A home gym leads its cables over pulleys in welded forks. This is the standard one, 20 to a machine and 20,000 a year.

- Cable: 5 mm jacketed wire rope at up to 1,000 N, wrapped up to half a turn, so up to 2,000 N on the axle.
- The cable's centreline must run at 50 mm radius, because the forks are placed for strands 100 mm apart.
- Turns on a 6202 ball bearing (35 mm outside, 11 mm wide), centred in the fork. Flanged sleeves, 19 mm across, fill the space from the bearing's inner ring to the fork.
- The fork is 25 mm wide inside, and its root is 62 mm from the axle.
- A slack cable must not fall between pulley and fork.
- Indoors, dry, touched by hands.

Twenty thousand a year justify a mould, and 2,000 N on a turning part calls for a stiff plastic, so I use PA6 with 30% glass and mould it straight round the bearing. Lips 2 mm thick close over both faces of the outer ring, so nothing has to be pressed in or can work loose.

The groove's floor is at 47.5 mm radius, which puts a 5 mm cable at 50. Its flanks open to 15 mm at the rim to guide a cable that arrives slightly askew. The outside diameter is 110 mm, 7 mm short of the fork's root. The rim is 20 mm wide and leaves 2.5 mm on each side, half of the cable's thickness.

A single 3.5 mm web joins hub and rim, and the rim's flanks are 2.4 to 2.9 mm thick, so the walls cool evenly. The hub has draft; the groove needs side slides in the mould.

The part in CadQuery (millimetres):

```python
"""Pulley."""

import cadquery as cq

PULLEY = 110
PULLEY_W = 20
PULLEY_HUB = [(17.5, 0), (17.5, 5.5), (15.8, 5.5), (15.9, 7.5), (20.5, 7.5), (20.8, 1.75)]  # moulded round the outer ring of a 6202 bearing
d = PULLEY

r, w = d / 2, PULLEY_W / 2
upper = PULLEY_HUB[1:] + [(r - 10.5, 1.75), (r - 1.5, w), (r, w), (r, w - 2.5), (r - 6, 2.6)]
lower = [(x, -z) for x, z in reversed(upper)]

result = (
    cq.Workplane("XZ")
    .polyline(upper)
    .threePointArc((r - 7.1, 1.5), (r - 7.5, 0))
    .threePointArc((r - 7.1, -1.5), lower[0])
    .polyline(lower[1:], includeCurrent=True)
    .close()
    .revolve(360, (0, 0, 0), (0, 1, 0))
)
```
